Design the soft half of a knee's straight-leg stop. It rides on the front of a steel link. Datum: the link's lower pin; x forward, z up along the link.

- The striker is a flat soft disc, 11.8 mm across. It arrives centred on x 9.0, z 18.8, square to a face tilted 24.5° upward.
- Under that point the link has a round seat, 8 mm across, with its floor 5.5 mm below the struck face. A 3 mm hole goes 5 mm deeper.
- The link's front slopes from x 6.7 at z 10 to x 4.7 at z 26. A lever sticks out below z 10; a round hub begins at z 26.
- The link swings 46° forward, past a boss of 9 mm radius on an axis 28 mm ahead of the lower pin.
- The fork is 14 mm wide.
- 2 J a step shared with the disc; 2,100 N at worst.
- Renewable without glue. 2,000 a year.

The link's front and the striker are not parallel, so the bumper is a wedge: about 1.7 mm thick at the top and thicker toward the lever. Its face lies square to the striker, which therefore lands flat. I mould it in TPU of 95 Shore A, since softer material would squeeze too far under 2,100 N.

At 11.4 mm wide it nearly matches the disc and clears the fork. The lower front corner is rounded by about 3 mm. When the link swings forward, the struck face comes nearest to the boss and clears it by about 1.2 mm.

A plug of 7.9 mm fills the 8 mm seat down to its floor, so there is a full 5.5 mm of elastomer under the blow instead of the thin wedge alone. Below it a 3.3 mm peg, 4.5 mm long, squeezes into the 3 mm hole and holds the bumper until it is pulled out. Sides and plug taper by 1° from the parting line for the mould.

CAD program (OpenSCAD, mm):

```openscad
/*
Bumper. In the rear link's coordinates: a drop of polyurethane that stands on the lever, with a plug in the pocket and a peg under it.
*/

$fn = 96;
eps = 0.01;

LINK_SPAN = 35;  // from the link's lower pin to its upper pin
LINK_LEAN = 1.5;  // backward, with the knee straight
LEAD_IN = 0.3;
NOSE_ANGLE = 26;
STOP_LINE = -18.5;  // axis of the stop screw, which carries the disc, below the upper pin
LINK_W = 11.8;
LINK_HUB_R = 9;
LINK_FRONT = 6.7;  // at the top of the lever
LINK_FRONT_LEAN = 7;
LEVER_TIP = [13, 7];
LEVER_R = 3;
LEVER_TOP = LEVER_TIP.y + LEVER_R;
STOP_FACE = 1.5;  // where the buffer, the soft disc, meets the bumper: ahead of the upper pin, along the screw
STOP_SLOPE = NOSE_ANGLE - LINK_LEAN;  // of the screw, seen from the rear link
STRUCK = polar(STOP_FACE, STOP_SLOPE, polar(STOP_LINE, STOP_SLOPE + 90, [0, LINK_SPAN]));
POCKET = [8, 5.5];  // across, and its floor under the bumper's face
POCKET_PLAY = 0.1;
PEG_HOLE = [3, 5];  // in the link and in the screw: across, deep
PEG = [PEG_HOLE[0] + 0.3, PEG_HOLE[1] - 0.5];  // it holds bumper and buffer, which are pulled out to renew them
BUMPER_W = 11.4;
BUMPER_KNEE = 14.2;
BUMPER_PARTING = 2.5;  // under its face
DRAFT = 1;

knee = bumper_face(BUMPER_KNEE);
brow = bumper_face(LINK_SPAN - LINK_HUB_R);
foot = LEVER_TOP + 0.1;
radius = (POCKET[0] - POCKET_PLAY) / 2;
plug = POCKET[1] - BUMPER_PARTING / 2;

function polar(length, angle, start = [0, 0]) = start + length * [cos(angle), sin(angle)];

// The rear link's sloping front face.
function link_front(height) = LINK_FRONT - (height - LEVER_TOP) * tan(LINK_FRONT_LEAN);

// The point of the bumper's face at this height.
function bumper_face(z) = [STRUCK.x - (z - STRUCK.y) * tan(STOP_SLOPE), z];

// Arc that rounds the corner between two neighbours, counterclockwise.
function fillet(before, corner, after, r, steps = 24) =
    let (
        u = (before - corner) / norm(before - corner),
        v = (after - corner) / norm(after - corner),
        half = acos(u * v) / 2,
        centre = corner + (u + v) / norm(u + v) * r / sin(half),
        start = atan2(u.x, -u.y)
    )
    [for (i = [0:steps]) polar(r, start + (180 - 2 * half) * i / steps, centre)];

// Square to the stop screw, so far under the bumper's face, in the rear link's coordinates; z points to the screw, x down the face.
module bumper_plane(depth) {
    at = polar(-depth, STOP_SLOPE, STRUCK);
    translate([at.x, 0, at.y])
        rotate([0, 90 - STOP_SLOPE, 0])
            children();
}

// Hangs from z = 0.
module peg() {
    r = PEG[0] / 2;
    rotate_extrude()
        polygon([
            [0, -PEG[1]],
            [r - LEAD_IN, -PEG[1]],
            [r, -PEG[1] + LEAD_IN],
            [r, eps],
            [0, eps]
        ]);
}

module drop() {
    heel = [link_front(foot), foot];
    toe = [knee.x - 0.6, foot + 0.2];
    polygon(concat(
        [heel],
        fillet(heel, toe, knee, 2.8),
        fillet(toe, knee, brow, 3),
        [brow, [link_front(brow.y), brow.y]]
    ));
}

// Widest at the parting, with draft both ways.
module mould() {
    reach = 2 * POCKET[1];
    hull()
        for (x = [0, BUMPER_W], side = [0, 1])
            translate([x, 0, 0])
                mirror([0, 0, side])
                    cylinder(h = reach, r1 = BUMPER_W / 2, r2 = BUMPER_W / 2 - reach * tan(DRAFT));
}

module bumper() {
    intersection() {
        rotate([90, 0, 0])
            linear_extrude(2 * LINK_W, center = true)
                drop();
        bumper_plane(BUMPER_PARTING)
            mould();
    }
    bumper_plane(POCKET[1]) {
        cylinder(h = plug, r1 = radius - plug * tan(DRAFT), r2 = radius);
        peg();
    }
}

bumper();
```
